Between the live parts of a 230 V heating element and the bare metal heat sink around them lies only this part.

- Live stack: 48.2 × 6.1 × 38 mm, edges rounded to 0.4 mm, at about 205 °C.
- Heat sink: 38 mm long, level with the stack at both ends, and pressed onto it over both broad faces with 500 N. The gap left for this part is 0.1 mm on each face.
- 250 W must pass through it, with as little temperature drop as possible.
- Insulation: 250 V, pollution degree 3, which asks for 4 mm of creepage.
- Both ends are closed with poured silicone, which needs a room to be poured into. Two leads leave at the upper end.

The gap allows only 0.1 mm, and the heat wants no more. With a conductivity of about 0.15 W/mK, 250 W through both faces (3,660 mm²) drops 250 × 0.0001 / (0.15 × 0.00366) = 46 K. Every further 0.1 mm would cost as much again.

Polyimide film stands 205 °C and insulates well at this thickness. It is wound tightly round the finished stack in four turns, so a pinhole in one layer is covered by three others. Winding also takes up the tolerance of the stack, which a ready-made tube could not do. The corners follow the stack's 0.4 mm radius, so the film isn't creased over an edge.

The sleeve is 46 mm long and stands 4 mm past the stack at both ends. That overhang gives the creepage from the plates to the sink, and forms the cup into which the silicone is poured.

The part in build123d (millimetres):

```python
"""Insulating sleeve."""

from build123d import *

TILE_T = 2.1
STACK_W = 48.2
STACK_L = 38
PLATE_T = 2
FILM_T = 0.1
FILM_R = 0.4
SEAL_L = 4
STACK_T = TILE_T + 2 * PLATE_T

with BuildPart() as sleeve:
    with BuildSketch():
        RectangleRounded(STACK_W + 2 * FILM_T, STACK_T + 2 * FILM_T, FILM_R + FILM_T)
        RectangleRounded(STACK_W, STACK_T, FILM_R, mode=Mode.SUBTRACT)
    extrude(amount=STACK_L + 2 * SEAL_L)

result = sleeve.part
```
